A small air slide stops against soft rings round its two guide shafts, one at each place where a shaft leaves the frame. Each slide has four, so 6,000 are needed a year.

Sizes are in mm from the frame's face:
- Seat: 18.3 counterbore with a 19.2 groove, 1.4 to 2.9 deep. A steel washer, 10.5 bore and 18 outside, lies with its top 3.2 deep.
- Shaft: 9.5, sliding through without rubbing.
- Struck by a flat face, which must come to rest 3.05 outside the frame. At the front, five counterbores about 6 wide break that face over each ring and take about a third of the contact.
- Two rings together stop 4.3 kg at 200 mm/s, or at 1 m/s if a flow control fails. Meanwhile the air pushes on with up to 85 N, and the weight adds 42 N when the slide works upright. They may give 2.3 at most.
- Coarse dust on the shaft should be kept out. 0 to 60 °C.
- It must go in by hand and stay in.

Two rings share 0.5 × 4.3 × 0.2² = 0.09 J at normal speed, and the push adds 127 N × 0.4 mm = 0.05 J. That makes 0.14 J, so a solid ring of TPU, 90 Shore A, is enough. At 1 m/s they share 2.15 + 0.22 = 2.4 J. I estimate 0.4 mm of give, and 1.7 mm at 1 m/s, both to be tested, also against the face with the counterbores. At 6,000 a year a mould pays.

The ring is 6.25 mm high: 3.2 mm sits in the counterbore and 3.05 mm stands out. Its foot, 17.8 mm across, rests on the washer. A 19 mm bead snaps into the groove, and the 18.5 mm body above it is tight in the 18.3 mm seat.

The outside tapers both ways from the bead, so the mould parts there without an undercut. The bore narrows to a 10 mm lip near the outer face, to scrape off coarse dirt without adding drag. On a loose ring that clears the shaft by 0.25 mm a side. The tight seat squeezes the ring by up to 0.2 mm across, and the bore closes with it, but at least 0.1 mm a side is left. A 9.7 mm lip would have only 0.1 mm a side on a loose ring, and might rub in the seat.

CAD program (OpenSCAD, mm):

```openscad
// Bumper. The frame's face is z = 0, and +z points out of the frame; the bead is its widest line, and the bore narrows to a lip that scrapes coarse dirt off the shaft.

$fn = 96;

INCH = 25.4;
BUMPER_D = 18.5;
BUMPER_H = 0.12 * INCH;
BUMPER_R = 0.8;
BUMPER_SUNK = 3.2;
BUMPER_FOOT_D = 17.8;
BUMPER_BORE = 10.4;
BUMPER_TAPER = 0.2;
SCRAPER_W = 0.5;
SCRAPER_D = 10;  // still clear of the shaft when the seat squeezes the ring
BEAD_AT = 1.5;
BEAD_D = 19;
BEAD_W = 0.5;

// The rounded top edge, tangent to the tapered side and the flat top
SIDE_ANGLE = atan(BUMPER_TAPER / 2 / (BUMPER_H + BEAD_AT));
ROUND_X = (BUMPER_D - BUMPER_TAPER) / 2 - BUMPER_R * tan((90 - SIDE_ANGLE) / 2);
ROUND_Z = BUMPER_H - BUMPER_R;
ROUND_STEPS = 24;

// The sketch that a round piece is revolved from: corners as [diameter, z].
module half_section(corners) {
    polygon([for (c = corners) [c[0] / 2, c[1]]]);
}

rotate_extrude()
    half_section([
        [BUMPER_BORE, -BUMPER_SUNK],
        [BUMPER_FOOT_D, -BUMPER_SUNK],
        [BEAD_D, -BEAD_AT - BEAD_W],
        [BEAD_D, -BEAD_AT],
        [BUMPER_D, -BEAD_AT],
        for (i = [0 : ROUND_STEPS])
            let (a = SIDE_ANGLE + (90 - SIDE_ANGLE) * i / ROUND_STEPS)
                [2 * (ROUND_X + BUMPER_R * cos(a)), ROUND_Z + BUMPER_R * sin(a)],
        [BUMPER_BORE, BUMPER_H],
        [SCRAPER_D, BUMPER_H - SCRAPER_W],
        [SCRAPER_D, BUMPER_H - 2 * SCRAPER_W],
        [BUMPER_BORE - BUMPER_TAPER, BUMPER_H - 4 * SCRAPER_W]
    ]);
```
